- Insulates one slot of a servo motor's stator from the coils wound in it.
- The slot lies between two parallel-sided teeth, 14 mm wide and 30° apart, from 55.6 to 72.7 mm from the axis along each tooth's middle. Tooth tips 24.6 mm wide close it to a 4.3 mm mouth. Its corners have 0.6 mm radii. The stack is 105 mm long.
- A winding needle passes through the mouth, which must stay open.
- The first wires lie 0.37 mm from the iron and run straight to 2.5 mm beyond each end of the stack.
- Moulded caps on the tooth ends leave room along the tooth's sides for the liner to stand out.
- 200 V class supply; at least 2.5 mm of creepage from wire to iron at the stack's ends.
- Class F heat, 155 °C; varnished in place.
- 36,000 a year.

Only 0.37 mm is free between wire and iron, so the liner has to be a sheet and not a moulding. Aramid paper 0.25 mm thick fits, stands class F heat and takes up varnish.

The blank is a plain rectangle, about 67.5 × 110 mm, cut on a steel-rule die and creased hot along five lines. It follows one tooth from under its tip, crosses the slot's bottom and returns along the next tooth. Each edge stops about half a millimetre short of the tip's corner, so the paper stays out of the needle's way.

The length is the stack plus 2.5 mm at each end. There a surface path from wire to iron must climb that cuff and cross the paper's edge: 2.5 + 0.25 = 2.75 mm, just above the 2.5 asked for.

The part in build123d (millimetres):

```python
"""Slot liner."""

import math
from build123d import *

SLOTS = 12
SLOT_PITCH = 360 / SLOTS
STACK_L = 105
TOOTH_W, TIP_W = 14, 24.6
TIP_X, NECK_X, YOKE_X = 54.2, 55.6, 72.7
SLOT_R = 0.6
LINER_T, CUFF = 0.25, 2.5  # the liner stands out of the stack at both ends and laps the insulators: 2.75 of creepage to the iron


def spun(x, y, degrees):
    c, s = math.cos(math.radians(degrees)), math.sin(math.radians(degrees))
    return x * c - y * s, x * s + y * c


def slot_wall(tip_w):
    """A slot's wall from one tooth's tip round to the next one's; the slot lies along x."""
    x = NECK_X + (TIP_X - NECK_X) * (tip_w - TOOTH_W) / (TIP_W - TOOTH_W)
    side = [spun(*p, -SLOT_PITCH / 2) for p in ((x, tip_w / 2), (NECK_X, TOOTH_W / 2), (YOKE_X, TOOTH_W / 2))]
    return [*side, (YOKE_X / math.cos(math.radians(SLOT_PITCH / 2)), 0), *[(u, -v) for u, v in side[::-1]]]


LINER_WALL, LINER_L = slot_wall(TIP_W - 1), STACK_L + 2 * CUFF

with BuildPart() as liner:
    with BuildSketch():
        with BuildLine():
            wall = FilletPolyline(*LINER_WALL, radius=SLOT_R)
            offset(wall, LINER_T, side=Side.LEFT)
        make_face()
    extrude(amount=LINER_L)

result = liner.part
```
